A sliding sleeve carries a needle into a microscope's vacuum chamber, and a metal bellows round it keeps the air out. Design the part that closes the bellows' outer end onto the sleeve. Heights are measured from the port face on which the bellows stands.

1. The bellows is a stack of stainless steel diaphragms 0.1 mm thick, welded edge to edge, 37 mm outside and 27 mm inside, and ends at 110 mm.
2. The sleeve is stainless steel, 12 mm outside, and passes right through.
3. Both joints must be leak-tight for 3e-6 mbar, with atmosphere on the outer side.
4. The sleeve moves 25 mm toward the port, and 5 mm each way along two directions across its axis, both at once if need be.
5. A fixed tube of 52 mm bore surrounds the bellows. A plate closes it at 120 mm.
6. Yearly need: 60.

This is a flat ring of 316 stainless, the same family as the bellows and sleeve, so both joints can be welded without a rubber seal. It is turned, grooved, drilled and parted in one grip, which keeps rim and bore concentric.

The rim is 37 mm, flush with the bellows. It can hardly be larger: with both cross movements at their ends the sleeve is 7.1 mm off centre, and 26 - 18.5 - 7.1 leaves 0.4 mm to the tube.

A plain rim is too thick to weld to the bellows: its 4 mm carry off the heat, and the 0.1 mm end diaphragm burns away before the rim melts. So a groove 1 mm wide and 1.5 mm deep runs round the rim, 0.3 mm above the lower face, which leaves a thin lip for the weld.

The bore is 12.05 mm, so the ring slides along the sleeve to its place before welding. The 4 mm thickness keeps it reasonably square there and leaves 6 mm to the plate above.

Air presses on the ring with about 0.1 × π/4 × (32² - 12²) = 69 N. Taken at a 10 mm lever round the bore, that bends it with 690/(π × 12 × 4²/6) = 7 MPa, which is very little for this steel. Even if all 69 N hung on the edge of the 0.3 mm lip, they would bend it with 69 × 1.5/(π × 34 × 0.3²/6) = 65 MPa, about a third of the steel's yield strength. The welds are not polished, as that can open pores in them and cut through the thin diaphragm; they are leak-tested with helium before the tube goes on.

CAD program (build123d, mm):

```python
"""Probe collar. Its lower face, on the bellows, is z = 0 and lies 110 mm above the port face.

PROBE_TUBE_Z and PROBE_COLLAR_Z count from a point 285 mm below the port face.
"""

from functools import cache
from build123d import *

ADD = Mode.ADD
CUT = Mode.SUBTRACT
FLOOR = Location()
PROBE_TUBE_Z = (285, 405)
PROBE_COLLAR_Z = 395
PROBE_BELLOWS = (37, 27, PROBE_COLLAR_Z - PROBE_TUBE_Z[0])
PROBE_SLEEVE = (12, 9)
LIP_T = 0.3  # what the groove round the rim leaves for the weld to the bellows
GROOVE_W = 1
GROOVE_DEEP = 1.5


def disc(d, low, high, mode=ADD, place=FLOOR):
    with Locations(place * Pos(0, 0, (low + high) / 2)):
        Cylinder(d / 2, high - low, mode=mode)


@cache
def make_ring(outside, bore, length):
    """A ring, or a plain disc if bore is 0, from z = 0 up."""
    with BuildPart() as ring:
        disc(outside, 0, length)
        if bore:
            disc(bore, 0, length, CUT)
    return ring.part


def make_probe_collar():
    """The groove keeps the weld's heat in the lip, so that it melts along with the bellows' thin end diaphragm."""
    rim = PROBE_BELLOWS[0]
    with BuildPart() as collar:
        add(make_ring(rim, PROBE_SLEEVE[0] + 0.05, 4))
        with Locations((0, 0, LIP_T)):
            add(make_ring(rim + 1, rim - 2 * GROOVE_DEEP, GROOVE_W), mode=CUT)
    return collar.part


result = make_probe_collar()
```
